Lead the exhaust of a pusher engine down and clear of the aircraft. All sizes are from the centre of the flange's underside, where the pipe is welded on.

The flange is 304 stainless, 4 mm thick, with a 29 hole. Its two screws, 28 ahead and 28 behind, are driven from below after the pipe is on. The carburettor and its fuel hose are 135 to the left and 53 higher. The propeller's front face is 90 aft and its disc is wider than any pipe here. The body's edges are 332 to either side abreast of the flange, and close in to 240 at 130 ahead.

The gas should leave at least 130 below the flange, pointing away from the carburettor. Expect hot gas, vibration and 12 g lengthwise at launch. Twenty a year.

One bent tube does this without a joint. I take 304 stainless, 32 × 1.5, which welds to the flange and whose 29 mm bore matches its hole.

The pipe runs 55 mm straight down, turns 60° to the right and goes on for 80 mm. It ends about 150 mm below the flange and 101 mm to the right, with the gas pointing away from the carburettor and well inside the body's edges.

The bend lies square across the aircraft. The pipe therefore never comes nearer to the propeller than 90 - 16 = 74 mm, and a key can reach both screws straight from below, ahead of the pipe and behind it.

The bend's radius is 64 mm, twice the diameter, which a mandrel bender makes without flattening the tube. Both ends are cut square.

The part in FreeCAD (millimetres):

```python
"""Exhaust pipe."""

import math
import FreeCAD as App
import Part
from FreeCAD import Vector

EXHAUST_D = 32
EXHAUST_WALL = 1.5


def sin(angle):
    return math.sin(math.radians(angle))


def cos(angle):
    return math.cos(math.radians(angle))


def bent_tube(path, d, wall):
    first = path.Edges[0]
    start = first.valueAt(first.FirstParameter)
    direction = first.tangentAt(first.FirstParameter)

    def rod(radius):
        profile = Part.Wire([Part.makeCircle(radius, start, direction)])
        return path.makePipeShell([profile], True, False)

    return rod(d / 2).cut(rod(d / 2 - wall))


EXHAUST_RUN = (55, 60, 64, 80)  # down, bend, its radius, on

down, bend, r, on = EXHAUST_RUN


def on_bend(angle):
    return Vector(-r + r * cos(angle), 0, -down - r * sin(angle))


bend_start = on_bend(0)
bend_end = on_bend(bend)
end = bend_end + Vector(-on * sin(bend), 0, -on * cos(bend))
path = Part.Wire([
    Part.makeLine(Vector(0, 0, 0), bend_start),
    Part.Arc(bend_start, on_bend(bend / 2), bend_end).toShape(),
    Part.makeLine(bend_end, end),
])

result = bent_tube(path, EXHAUST_D, EXHAUST_WALL)
Part.show(result)
```
